- Holds a ballast magnet above a notch in the end of an underwater vehicle's deck. The weight under it must fall free when the current stops.
- Heights are from the deck's top face, widths from the vehicle's centre line.
- Magnet: 70 mm across, 50 high, 1.2 kg, with a 50 mm long M8 stud on top. Its upper face lies at 155.
- Weight: a steel cylinder of 100 × 100 mm, 6.0 kg, passed in level from the vehicle's end.
- On deck the weight hangs on a 10 mm rod that runs athwartships, axis at 84.2, and is later pulled out sideways.
- The deck is 25 mm thick and its notch 108 wide. M8 screws come up through it at ±71.5.
- Sea water; two a year.

The weight has to enter from the end and drop straight down, so the holder is an arch with nothing between its legs. They stand 108 mm apart and leave 4 mm each side of the weight.

I rout it from 25 mm HDPE, which is unmagnetic and doesn't corrode. The bar is 35 mm deep, so a washer and lock nut still fit on the 50 mm stud. Magnet and weight together pull at most 71 N, which bends the bar at 71 × 108/4 over a section of 16 × 35 mm beside the stud hole: 0.6 MPa.

The legs are also 35 mm wide. Each foot takes its M8 screw in a steel barrel nut 22 mm up, with about 10 mm of plastic on either side, because a thread in HDPE would strip. A 10.5 mm hole crosses both legs for the rod, set 0.25 mm high so that the rod rests at its proper height.

The part in build123d (millimetres):

```python
"""Release arch. Carries a ballast magnet over a notch in the deck's end.

y points up from the ground that the vehicle stands on; the deck's top face lies at y = 70.
"""

from build123d import *

CLEAR = {3: 3.4, 4: 4.5, 5: 5.5, 6: 6.6, 8: 9.0}
PLASTIC_PRESS = 0.1
PLATE = 25
BARREL_D, BARREL_IN, EDGE_HOLE = 14, 22, 45  # barrel nuts lie 22 in from an edge
BARREL_LENGTH = 21  # the floor of its blind seat stops it on the screw's line
BARREL_DEPTH = (PLATE + BARREL_LENGTH) / 2
DECK_Z = 45
DECK_TOP = DECK_Z + PLATE
MAGNET_H = 50
WEIGHT_H = 100
SHIM_T = 0.3  # unmagnetic, so that no remanence holds the weight
RELEASE_Z = 225
RELEASE_W = 108
RELEASE_BAR = 35
KEEPER_D = 10
KEEPER_HOLE = 10.5
WEIGHT_HOLE, WEIGHT_HOLE_Z, WEIGHT_GAP = 14, 78, 0.5  # on deck a weight hangs on its keeper, from which its magnet lifts it
WEIGHT_Z = RELEASE_Z - MAGNET_H - SHIM_T - WEIGHT_GAP - WEIGHT_H
KEEPER_Z = WEIGHT_Z + WEIGHT_HOLE_Z + (WEIGHT_HOLE - KEEPER_D) / 2
UP = (0, 0, 1)
BOTH = (-1, 1)


def outline(corners, plane=Plane.XY):
    """A polygon with rounded or chamfered corners."""
    points = [c[:2] for c in corners]
    area = sum(a[0] * b[1] - a[1] * b[0] for a, b in zip(points, points[1:] + points[:1]))
    with BuildSketch(plane) as shape:
        Polygon(*points[::1 if area > 0 else -1], align=None)
        for x, y, size in (c for c in corners if len(c) == 3):
            corner = shape.vertices().sort_by_distance((x, y, 0))[0]
            fillet(corner, size) if size > 0 else chamfer(corner, -size)
    return shape.sketch


def flipped(corners, x=1, y=1):
    return [(x * c[0], y * c[1], *c[2:]) for c in corners][::-1]


def facing(point, way, x_dir=None):
    """A place whose z points that way: out of a hole, or toward a screw's head."""
    return Location(Plane(point, x_dir=x_dir, z_dir=way))


def within(frames, places):
    return [frame * place for frame in frames for place in places]


ARCH_LEG_Y = (RELEASE_W + RELEASE_BAR) / 2
ARCH_MOUTHS = [facing((s * ARCH_LEG_Y, DECK_TOP, PLATE / 2), (0, -1, 0), UP) for s in BOTH]


def barrel_seats(mouths):
    """Mouths of the barrel nuts' seats, in the plate's top face; x lies along the screw."""
    return within(mouths, [facing((PLATE / 2, 0, -BARREL_IN), (1, 0, 0), UP)])


def edge_bolted(shape, mouths):
    """A plate with a bolt hole in its edge at each mouth, and a barrel nut's seat across it."""
    with BuildPart() as plate:
        extrude(shape, PLATE)
        with Locations(barrel_seats(mouths)):
            Hole((BARREL_D - PLASTIC_PRESS) / 2, BARREL_DEPTH)
        with Locations(mouths):
            Hole(CLEAR[8] / 2, EDGE_HOLE)
    return plate.part


ARCH_STUD = facing((0, RELEASE_Z + RELEASE_BAR, PLATE / 2), (0, 1, 0))
ARCH_KEEPER = [facing((s * (RELEASE_W / 2 + RELEASE_BAR), KEEPER_Z + (KEEPER_HOLE - KEEPER_D) / 2, PLATE / 2), (s, 0, 0)) for s in BOTH]

inner, outer = RELEASE_W / 2, RELEASE_W / 2 + RELEASE_BAR
half = [(inner, RELEASE_Z, 10), (inner, DECK_TOP), (outer, DECK_TOP), (outer, RELEASE_Z + RELEASE_BAR, 30)]
with BuildPart() as arch:
    add(edge_bolted(outline(half + flipped(half, -1)), ARCH_MOUTHS))
    with Locations(ARCH_STUD):
        Hole(CLEAR[8] / 2, RELEASE_BAR)
    with Locations(ARCH_KEEPER):
        Hole(KEEPER_HOLE / 2, RELEASE_BAR)

result = arch.part
```
